Each pole of a drone battery ends in this conductor. It collects the current of three cells and hands it to a lead.

The cells stand in a row at 22.6 mm pitch, with their ends level. Take the last cell's axis and its top as datum. Lips between the cells leave a lane 12.4 mm wide and 1 mm high. The piece is welded to all three cells. Beyond the last cell is an insulating block with a well, 13.4 mm wide and 22 mm deep, whose near wall is 13.4 mm from the axis. There a lead with 5.3 mm² of copper comes up from below and is soldered along 12 mm. The well is then filled with resin.

The current is 90 A steady and 160 A for 5 s, and the piece shouldn't warm by more than 30 K in such a burst. Two per battery make 40,000 a year.

The burst sets the thickness. Copper of 12 x 0.46 mm has 5.5 mm², slightly more than the lead. At 160 A that is 29 A/mm², which warms it by about 21 K in 5 s even if no heat leaves. Strip of 0.3 mm would warm by about 50 K.

At 12 mm wide it drops into the lane with 0.2 mm on each side, and it lies well below the lips. It runs 6 mm past the far cell's axis, which gives all three cells the same room for welds.

At 13.4 mm beyond the last axis it bends down against the well's wall. The tab is 15 mm long, enough for 12 mm of solder with some metal left above the joint. The inside radius is 0.5 mm, about the sheet's thickness, so soft copper doesn't crack. The ends are rounded to 3 mm. One die blanks and bends it.

CAD program (build123d, mm):

```python
"""Terminal strip. Lies on three cells; its tab is bent down into the terminal block."""

from build123d import *

CELL_PITCH = 22.6
STRIP_W = 12
STRIP_R = 3
STRIP_T = 0.46
TAB_Y = 13.4
TAB_L = 15
TAB_R = 0.5


def outline(corners):
    """A face from corners (x, y, radius)."""
    with BuildSketch(mode=Mode.PRIVATE) as sketch:
        with BuildLine():
            FilletPolyline([c[:2] for c in corners], radius=[c[2] for c in corners], close=True)
        make_face()
    face = sketch.sketch.face()
    return face if face.normal_at().Z > 0 else -face


TERMINAL_FRONT = -2 * CELL_PITCH - STRIP_W / 2

outer = TAB_Y + STRIP_T
with BuildPart() as strip:
    with BuildSketch(Plane.YZ):
        add(outline([(TERMINAL_FRONT, 0, 0), (TAB_Y, 0, TAB_R), (TAB_Y, -TAB_L, 0), (outer, -TAB_L, 0), (outer, STRIP_T, TAB_R + STRIP_T), (TERMINAL_FRONT, STRIP_T, 0)]))
    extrude(amount=STRIP_W / 2, both=True)
    fillet(strip.edges().filter_by(Axis.Z).group_by(Axis.Y)[0] + strip.edges().filter_by(Axis.Y).group_by(Axis.Z)[0], STRIP_R)

result = strip.part
```
